This housing joins a camera gimbal's roll arm to its tilt motor and holds a fill light. Depths are below its open face; angles run clockwise from the arm, seen on that face.
- Two 15 × 24 × 5 mm bearings, centred 0.5 and 16 mm deep, with a 0.8 mm preload washer inside the rear one.
- Stator: bore 27 mm, 3.5 to 13 mm deep. Magnet ring: 41 mm across, turning, 13 mm deep.
- Rotor: 50 mm across, 0.5 mm above the face, but hollowed to 2.5 mm above it inside radius 17.3 mm. Its arc groove, radius 21.2 to 23.8 mm, is open over 334°, centred opposite the lock pin, and 1.6 mm deep; travel must stop at 214°.
- A 2.5 mm lock pin at radius 22.1 mm enters 2 mm, in two poses 55° apart, at 180° and 235°. It travels with the rotor from 163° to 377°. Its slider reaches out to radius 28.4 mm and comes down to 1.25 mm above the face.
- Arm end: 30 × 10.5 mm, 45° shoulders, 25.5 mm from the axis, with four M2.5 threads in pairs 13 mm apart, 29 and 40 mm from the axis.
- Light: 14 × 29 mm board, 8.7 W, facing 145° round from the arm.
- Circuit board behind, 37 mm across, on three M2 screws 15 mm from the axis, at 90°, 225° and 315°. A harness 2.2 mm thick reaches it from the arm.
- End cap over the board, on four M2 screws 21.7 mm from the axis, at 45°, 135°, 225° and 315°.
- Load: 64 N, 112 mm out.
- 30,000 a year.

One casting has to align bearings, grip an arm and cool a lamp. I die-cast it in A380 aluminium, then bore the bearing seats and drill it.

A central sleeve carries the stator outside and both bearings inside. The load puts 64 × (112 + 15.5) / 15.5 = 526 N on the front bearing, so both seats are bored to 24.02 mm about one axis, with a shoulder between them. A 2.5 mm web joins the sleeve to the outer wall and leaves 7 mm behind it for the circuit board's posts.

The neck wraps over the arm's shoulders, so they take the twist and the four countersunk screws mainly clamp. A 120° lug fills the part of the rotor's groove that isn't travel: 334 − 214. Two notches 2.4 mm deep take the lock pin.

The light box is cast on, so heat passes straight into the housing. A slide in the die forms its pocket, and an angled drilled hole brings the leads in.

The part in CadQuery (millimetres):

```python
"""Tilt housing."""

from math import asin, cos, degrees, radians, sin
import cadquery as cq

DRAFT = 1
PITCH = 0.4  # M2
TAP_DRILL = 1.6
ROLL_SLOPE = 35
TILT_RANGE = (-72, 142)
TILT_FOLDED = -55
MOTOR_R, BORE_R, BACK_R, HOUSING_L, HOUSING_PARTING = 25, 21.5, 20.5, 24, -7.5
WEB_Z, SLEEVE_R, SLEEVE_Z, SHOULDER_R = (-14.5, -17), 13.5, 2, 11
BEARING_D = 24
BEARING_W = 5
BEARING_ZS = (-3, -18.5)
BEARING_SEAT = BEARING_D + 0.02
PIN_D = 2.5
PIN_R = 22.1
GROOVE_END = 167
STOP_R = (21.6, 23.5)
STOP_Z = 1.8
PRELOAD_GAP = 0.8
SHOULDER_Z = BEARING_ZS[1] + BEARING_W + PRELOAD_GAP
DRIVER_SCREWS = [(15 * cos(radians(a)), 15 * sin(radians(a))) for a in (90, 225, 315)]
CAP_SCREWS = [(21.7 * cos(radians(a)), 21.7 * sin(radians(a))) for a in (45, 135, 225, 315)]
MOTOR_LANDS = (0, -16.7)
NECK_R, NECK_W, NECK_FLOOR, NECK_SCREWS = 45.5, 34, 2.5, [(-r, y) for r in (29, 40) for y in (-6.5, 6.5)]
LIGHT_W = 24
LIGHT_H = 35
LIGHT_Z = -7.5
LIGHT_FRONT = 37
LIGHT_FLOOR = 27
LIGHT_MOUTH = (21.4, 32.2)
LED_BOARD_X = -1.5
LIGHT_LEADS = -5.8
S, C = sin(radians(ROLL_SLOPE)), cos(radians(ROLL_SLOPE))
TILT_TURN = 90 + ROLL_SLOPE
LIGHT = cq.Plane((0, 0, LIGHT_Z), (0, 0, 1), (C, S, 0))  # in the tilt housing
SLEEVE_PARTING, STATOR_Z = -9.5, (-13, -3.5)


def mirrored(half):
    return [*half, *[(-x, y) for x, y in reversed(half)]]


def rounded(w, h, r, x=0):
    """A rectangle with round corners, centred at x."""
    return cq.Sketch().push([(x, 0)]).rect(w, h).reset().vertices().fillet(r).reset()


def turned(profile, start=0, end=360):
    """Revolves (radius, z) points about z."""
    return (
        cq.Workplane("XZ")
        .polyline(profile)
        .close()
        .revolve(end - start, (0, 0, 0), (0, 1, 0))
        .rotate((0, 0, 0), (0, 0, 1), start)
    )


def posts(d, places):
    """Screw posts from the web to the rear."""
    return (
        cq.Workplane("XY", origin=(0, 0, WEB_Z[1]))
        .pushPoints(places)
        .circle(d / 2)
        .extrude(-HOUSING_L - WEB_Z[1], taper=2)
    )


def tapped(depth):
    """An M2 hole going up from the origin."""
    r, end = TAP_DRILL / 2, round(depth + 2 * PITCH, 2)
    return turned([(0, 0), (1, 0), (1, depth), (r, depth), (r, end), (0, end + 0.6 * r)])


def motor_can(length):
    """Outer wall, web, bearing sleeve with stock in its bore, and the posts of the driver board."""
    (front, rear), seat = BEARING_ZS, BEARING_D / 2
    can = turned([
        (MOTOR_R - 0.1, 0), (MOTOR_R, HOUSING_PARTING), (MOTOR_R - 0.3, -length),
        (BACK_R + 0.3, -length), (BACK_R, WEB_Z[1]),
        (SLEEVE_R + 0.5, WEB_Z[1]), (SLEEVE_R + 0.4, rear), (seat - 0.4, rear),
        (seat - 0.55, SHOULDER_Z - 0.4), (SHOULDER_R - 0.3, SHOULDER_Z - 0.4),
        (SHOULDER_R - 0.45, SLEEVE_PARTING),
        (SHOULDER_R - 0.3, front + 0.4), (seat - 0.55, front + 0.4), (seat - 0.4, SLEEVE_Z),
        (SLEEVE_R - 0.26, SLEEVE_Z), (SLEEVE_R - 0.08, STATOR_Z[0]),
        (SLEEVE_R + 0.9, STATOR_Z[0]), (SLEEVE_R + 1, WEB_Z[0]),
        (BORE_R - 0.3, WEB_Z[0]), (BORE_R, 0),
    ])
    lands = (
        cq.Workplane("XY", origin=(0, 0, WEB_Z[0]))
        .pushPoints([MOTOR_LANDS])
        .circle(3.5 / 2)
        .extrude(WEB_Z[1] - WEB_Z[0])
    )
    return can.union(posts(5.2, DRIVER_SCREWS)).cut(lands)


def bearing_seats():
    front, rear = BEARING_ZS
    r = BEARING_SEAT / 2
    return turned([
        (0, SLEEVE_Z), (r, SLEEVE_Z), (r, front), (SHOULDER_R, front),
        (SHOULDER_R, SHOULDER_Z), (r, SHOULDER_Z), (r, rear), (0, rear),
    ])


def lock_notch(angle):
    """Takes the lock pin when the rotor stands at this angle; elsewhere the pin meets the rim."""
    half = degrees(asin((PIN_D / 2 + 0.15) / PIN_R))
    return turned(
        [(BACK_R, 0), (PIN_R + 1.55, 0), (PIN_R + 1.55, -2.4), (BACK_R, -2.4)],
        start=angle + 180 - half,
        end=angle + 180 + half,
    )


def light_pocket():
    light = cq.Workplane(LIGHT)
    mouth = light.workplane(offset=LIGHT_FRONT).placeSketch(rounded(*LIGHT_MOUTH, 1.5)).extrude(-1.5)
    middle = (
        light.workplane(offset=LIGHT_FRONT - 1.5)
        .placeSketch(rounded(LIGHT_W - 4, LIGHT_H - 4.4, 1))
        .extrude(32 - (LIGHT_FRONT - 1.5), taper=2)
    )
    board = (
        light.workplane(offset=32)
        .placeSketch(rounded(2 * 7.3, 2 * 15.1, 1, LED_BOARD_X))
        .extrude(LIGHT_FLOOR - 32, taper=2)
    )
    return mouth.union(middle).union(board)


def saddle():
    """The room of the arm in the neck."""
    return (
        cq.Workplane("YZ", origin=(-NECK_R - 1, 0, 0))
        .polyline(mirrored([(8.55, -NECK_FLOOR), (15, -NECK_FLOOR - 6.45), (15.3, -HOUSING_L - 1)]))
        .close()
        .extrude(NECK_R + 1 - 17)
        .cut(turned([(0, 0), (MOTOR_R - 0.1, 0), (MOTOR_R - 0.4, -HOUSING_L - 1), (0, -HOUSING_L - 1)]))
    )


turn = TILT_TURN
swing = (-TILT_RANGE[1], -TILT_RANGE[0])
folded = -TILT_FOLDED

neck = (
    cq.Workplane("YZ", origin=(-NECK_R - 1, 0, 0))
    .polyline(mirrored([(9.5, 0), (NECK_W / 2, HOUSING_PARTING), (NECK_W / 2 - 0.2, -HOUSING_L)]))
    .close()
    .extrude(NECK_R + 1 - 17)
)
side = (
    cq.Workplane("XZ")
    .polyline([
        (0, 0), (0.6 - NECK_R, 0), (-NECK_R, HOUSING_PARTING), (0.6 - NECK_R, -14),
        (-37, -14), (-34, -HOUSING_L), (0, -HOUSING_L),
    ])
    .close()
    .extrude(20, both=True)
)
neck = neck.intersect(side)
for z in (LIGHT_Z - LIGHT_W / 2, LIGHT_Z + LIGHT_W / 2):
    neck = neck.union(
        cq.Workplane(cq.Plane((0, 0, HOUSING_PARTING), (C, S, 0), (0, 0, 1)))
        .placeSketch(rounded(LIGHT_FRONT - 15, LIGHT_H, 1, (LIGHT_FRONT + 15) / 2))
        .extrude(z - HOUSING_PARTING, taper=0.6)
    )
neck = neck.cut(turned([(0, 0), (29.8, 0), (30, 10), (0, 10)]))  # the lock slider passes here
neck = neck.cut(cq.Workplane("XY", origin=(0, 0, 1)).circle(MOTOR_R - 1).extrude(-HOUSING_L - 2))

housing = motor_can(HOUSING_L).union(neck).union(posts(5, CAP_SCREWS))

# for the harness
housing = housing.cut(
    cq.Workplane("XY", origin=(-22.5, 0, -HOUSING_L)).rect(9, 7).extrude(HOUSING_L - 18.5, taper=3)
)
housing = housing.cut(lock_notch(turn)).cut(lock_notch(turn + folded))
housing = housing.union(
    turned(
        [(STOP_R[0], 0), (STOP_R[1], 0), (STOP_R[1] - 0.05, STOP_Z), (STOP_R[0] + 0.05, STOP_Z)],
        start=turn + swing[1] - GROOVE_END,
        end=turn + swing[0] + GROOVE_END,
    )
)
housing = housing.cut(saddle()).cut(light_pocket()).cut(bearing_seats())

# screw holes
for places, depth in ((DRIVER_SCREWS, 5), (CAP_SCREWS, 5.5)):
    for x, y in places:
        housing = housing.cut(tapped(depth).translate((x, y, -HOUSING_L)))
housing = (
    housing.copyWorkplane(cq.Workplane("XY"))
    .pushPoints(NECK_SCREWS)
    .cskHole(2.7, 5.7, 90, depth=NECK_FLOOR + 1)
)

# leads of the light
leads = cq.Plane(
    LIGHT.toWorldCoords((LIGHT_LEADS + 0.4, 0, LIGHT_FLOOR + 0.6)),
    LIGHT.yDir,
    LIGHT.xDir * -0.6 + LIGHT.zDir * -0.8,
)
housing = housing.cut(cq.Workplane(leads).circle(2.5 / 2).extrude(11.5))

result = housing
```
